- One sheet of a servo motor's stator: it leads the rotor's field through twelve coils, one on each tooth.
- All sizes are from the motor axis.
- Rotor: eight poles, 41.6 mm across. It needs 0.4 mm of air all round. Its field averages about 0.7 T at the bore and alternates at 400 Hz.
- Housing: aluminium, 74 mm bore ±0.015 mm. The stack is shrunk in and must still grip at 100 °C, when the bore has outgrown it by 0.065 mm.
- Coils: 55 turns of 0.63 mm wire each, laid by a needle 1.4 mm thick that enters from the bore.
- The sheets must hold together as one stack for winding, and nothing may stand out into the housing's bore.
- Peak torque on the stack: 8.1 Nm.
- 4,000,000 a year.

At 400 Hz eddy currents decide the sheet: M270-35A, 0.35 mm thick. Four million a year go through a progressive die.

The bore is 42.4 mm. Each tooth collects the field of 11.1 mm of bore into a width of 5.1 mm, so 0.7 T becomes about 1.5 T, short of saturation. The flanks are parallel, which keeps that value along the whole tooth and leaves the rest to copper. The yoke carries half a tooth's flux and is about 3 mm at its thinnest.

The slot mouth is 2 mm, which gives the needle 0.3 mm on each side. The tips beside it widen the tooth's face toward the rotor.

The outside is 74.15 mm. With the die's ±0.045 mm the grip is at least 0.09 mm cold and 0.025 mm at 100 °C. Weld seams in four grooves of 1.2 mm radius join the sheets. They lie behind teeth, where they do not thin the yoke over a slot.

The model, in CadQuery:

```python
"""Stator lamination."""

import math
import cadquery as cq

STATOR_D = 74
STATOR_SHEET = 0.35
SLOTS, STATOR_BORE, SHRINK_FIT = 12, 42.4, 0.15  # the housing still grips the smallest stack when it is hot
TOOTH_W, SLOT_FLOOR, SLOT_MOUTH, TIP_H, WEDGE_H, SLOT_R = 5.1, 33.6, 2, 1.7, 0.7, 0.9
WELD_GROOVE_R = 1.2


def polar(radius, angle):
    return radius * math.cos(math.radians(angle)), radius * math.sin(math.radians(angle))


def slope(length, angle):
    return length * math.tan(math.radians(angle))


def circle_of(diameter, count, start=0):
    return [polar(diameter / 2, start + k * 360 / count) for k in range(count)]


WELD_GROOVES = circle_of(STATOR_D, 4, 360 / SLOTS)


def both_sides(half):
    """An outline from its right half."""
    return half + [(-x, y) for x, y in reversed(half)]


SLOT_PITCH = 360 / SLOTS


def slot_half_width(depth):
    """Half the slot's width at this distance from the axis; the teeth have parallel flanks."""
    return slope(depth, SLOT_PITCH / 2) - TOOTH_W / 2 / math.cos(math.radians(SLOT_PITCH / 2))


TIP_AT = STATOR_BORE / 2 + TIP_H
WEDGE_AT = TIP_AT + WEDGE_H
SLOT_SIDE = [
    (SLOT_MOUTH / 2, STATOR_BORE / 2 - 1),
    (SLOT_MOUTH / 2, TIP_AT),
    (slot_half_width(WEDGE_AT), WEDGE_AT),
    (slot_half_width(SLOT_FLOOR), SLOT_FLOOR),
]

slot = (
    cq.Workplane("XY")
    .polyline(both_sides(SLOT_SIDE))
    .close()
    .extrude(STATOR_SHEET)
    .edges("|Z")
    .filter(lambda e: e.Center().y > WEDGE_AT - 0.01)
    .fillet(SLOT_R)
    .edges("|Z")
    .filter(lambda e: abs(e.Center().y - TIP_AT) < 0.01)
    .fillet(0.3)
)

weld_grooves = cq.Workplane("XY").pushPoints(WELD_GROOVES).circle(WELD_GROOVE_R).extrude(STATOR_SHEET)

sheet = (
    cq.Workplane("XY")
    .circle((STATOR_D + SHRINK_FIT) / 2)
    .circle(STATOR_BORE / 2)
    .extrude(STATOR_SHEET)
    .cut(weld_grooves)
)
for k in range(SLOTS):
    sheet = sheet.cut(slot.rotate((0, 0, 0), (0, 0, 1), (k + 0.5) * SLOT_PITCH))

result = sheet
```
